- Carries four winding spindles with their clamps, grippers and hooks; 30 a year.
- x from the machine's middle, y rearward from the spindles' line, heights from the top face.
- Spindle housings, body 61.96, flange 90 with three M5 on 80: x ±117.5 and ±352.5. Their pitch must match the needles' within 0.05.
- Underneath: five risers 40 wide at x 0, ±235, ±488, from y −161 to 77. Through each, two M10 go into the bed at y −143 and 61; through the outer two also an 8 mm dowel at y −115.
- From each spindle's axis: gripper foot, M6 at (57, −86.5) and (87, −86.5); clamp post, M5 at (−59, −27.7) and (−53.5, −37.3); sensor M12 x 1 at (−23, −82.6); flush hose grommet 29.6 x 97.6 x 5, lengthwise in y, at (30, −104.5).
- Hook supports: M6 at x −488, −35, 488, y ±27.
- Fascia on front and ends: M4 at y −105 and 35.
- Each drive belt pulls sideways with 840 N, up to 137 below the top. Wire ends fall everywhere.

What matters here is the spindles' pitch, so all four 62 mm bores are cut in one setting on the portal mill. Each leaves 0.02 round its housing. The plate is S235, 1020 x 240 x 20, nickel-plated.

Every spindle stands between two risers, whose faces are at most 213 apart, so the belts' pull has a short way to the bed. Ten M10 screws hold the plate down. Their heads sink 11 mm and leave 9 mm of steel beneath. Two 8 mm dowels fix its place.

The 20 mm also give the housings a long register, and let the M5 and M6 threads in the top be blind: their holes end about 4 mm above the underside, so no wire ends fall through.

The hoses pass through slots of 24 x 92. A recess 5 deep leaves a ledge 3 wide round each slot, on which the grommet lies flush.

The plate weighs about 35 kg, hence two M10 threads for lifting eyes.

The part in CadQuery (millimetres):

```python
"""Station plate. z = 0 is its top face; y = 0 lies 185 in front of the spindles' line."""

import math
import cadquery as cq


def pair(half, middle=0):
    return (middle - half, middle + half)


def row(count, pitch, middle=0):
    return [middle + (k - (count - 1) / 2) * pitch for k in range(count)]


def grid(xs, ys):
    return [(x, y) for x in xs for y in ys]


def moved(points, x=0, y=0):
    return [(p[0] + x, p[1] + y) for p in points]


def polar(radius, angle):
    return (radius * math.cos(math.radians(angle)), radius * math.sin(math.radians(angle)))


def circle(diameter, count, start=45):
    return [polar(diameter / 2, start + 360 * k / count) for k in range(count)]


PITCH = {4: 0.7, 5: 0.8, 6: 1}
CORE = {4: 3.3, 5: 4.2, 6: 5}
CLEARANCE = {10: 11}
COUNTERBORE = {10: 18}
DRILL_POINT = 140
STATION_PITCH, STATION_Y = 235, 185
STATION_XS = row(4, STATION_PITCH)
BEAM_W = 1020
BEAM_YS = (22, 262)
BEAM_T = 20
RISER_XS, RISER_SCREW_YS = (-488, -STATION_PITCH, 0, STATION_PITCH, 488), (42, 246)
FASCIA_SCREW_YS = (80, 220)
BEAM_DOWEL_D = 8
BEAM_DOWEL_Y = 70
BEAM_EYE_BOLTS = grid(pair(STATION_PITCH), [sum(BEAM_YS) / 2])
HOUSING_D = 62
HOUSING_CIRCLE = 80
CAM_AZIMUTH = 210
CAM_POST_R = 45
CAM_POST_T = 12
CAM_FLOAT = 0.1
CAM_POST_SCREWS = [(x, 20) for x in pair(5.5)]
LEVER_T = 8
LEVER_REACH = 60
LEVER_SENSOR_D = 12
SUPPORT_X = 488
SUPPORT_SCREWS = pair(27)
SUPPORT_XS = (-SUPPORT_X, -35, SUPPORT_X)  # the middle one stands behind the second gripper
GRIPPER_X = 72
GRIPPER_Y = 62.5
GRIPPER_FOOT_SCREWS = (pair(15), [36])
HOSE_SLOT = (24, 92)
HOSE_SLOT_AT = (-42, 18)
GROMMET = (30, 98)
GROMMET_T = 5


def at_cam(across, outward):
    """A place seen from the cam post: across it and outward from its inner face."""
    return moved([polar(CAM_POST_R + outward, CAM_AZIMUTH)], *polar(across, CAM_AZIMUTH + 90))[0]


def at_stations(points):
    return [p for x in STATION_XS for p in moved(points, x, STATION_Y)]


def blind_taps(size, points, depth, plane="XY"):
    """Tapped holes down from a plane, drilled three pitches deeper and ending in the drill's point."""
    thread, core = size / 2, CORE[size] / 2
    drilled = depth + 3 * PITCH[size]
    tip = drilled + core / math.tan(math.radians(DRILL_POINT / 2))
    tool = (
        cq.Workplane("XZ")
        .polyline([(0, 0), (thread, 0), (thread, -depth), (core, -depth), (core, -drilled), (0, -tip)])
        .close()
        .revolve(360, (0, 0, 0), (0, 1, 0))
        .val()
    )
    return cq.Workplane(plane).pushPoints(points).eachpoint(lambda loc: tool.moved(loc), True)


CAM_POST_HOLES = [at_cam(*p) for p in CAM_POST_SCREWS]
LEVER_SENSOR_AT = at_cam(LEVER_REACH, CAM_POST_T + 2 * CAM_FLOAT + LEVER_T / 2)
BEAM_DOWELS = grid(pair(RISER_XS[-1]), [BEAM_DOWEL_Y])
HOSE_SLOTS = moved(grid(STATION_XS, [GRIPPER_Y]), GRIPPER_X + HOSE_SLOT_AT[0], HOSE_SLOT_AT[1])

plate = (
    cq.Workplane("XY")
    .pushPoints([(0, sum(BEAM_YS) / 2)])
    .rect(BEAM_W, BEAM_YS[1] - BEAM_YS[0])
    .extrude(-BEAM_T)
    .edges("|Z")
    .fillet(3)
)

# Through holes
plate = (
    plate.pushPoints(at_stations([(0, 0)])).hole(HOUSING_D)
    .pushPoints(grid(RISER_XS, RISER_SCREW_YS)).cboreHole(CLEARANCE[10], COUNTERBORE[10], 11)
    .pushPoints(BEAM_EYE_BOLTS).hole(10)
    .pushPoints(at_stations([LEVER_SENSOR_AT])).hole(LEVER_SENSOR_D)
    .pushPoints(BEAM_DOWELS).hole(BEAM_DOWEL_D)
)

# Hose slots with a seat for the grommet
plate = (
    plate.pushPoints(HOSE_SLOTS).slot2D(HOSE_SLOT[1], HOSE_SLOT[0], 90).cutBlind(-BEAM_T)
    .pushPoints(HOSE_SLOTS).slot2D(GROMMET[1], GROMMET[0], 90).cutBlind(-GROMMET_T)
)

# Tapped holes in the top
foot_screws = moved(grid(*GRIPPER_FOOT_SCREWS), GRIPPER_X, GRIPPER_Y - STATION_Y)
plate = (
    plate.cut(blind_taps(5, at_stations(circle(HOUSING_CIRCLE, 3, 0) + CAM_POST_HOLES), 12))
    .cut(blind_taps(6, at_stations(foot_screws), 12))
    .cut(blind_taps(6, moved(grid(SUPPORT_XS, SUPPORT_SCREWS), y=STATION_Y), 12))
)

# Fascia screws in the ends
for side in (-1, 1):
    end = cq.Plane(origin=(side * BEAM_W / 2, 0, -BEAM_T / 2), xDir=(0, 1, 0), normal=(side, 0, 0))
    plate = plate.cut(blind_taps(4, [(y, 0) for y in FASCIA_SCREW_YS], 8, end))

result = plate
```
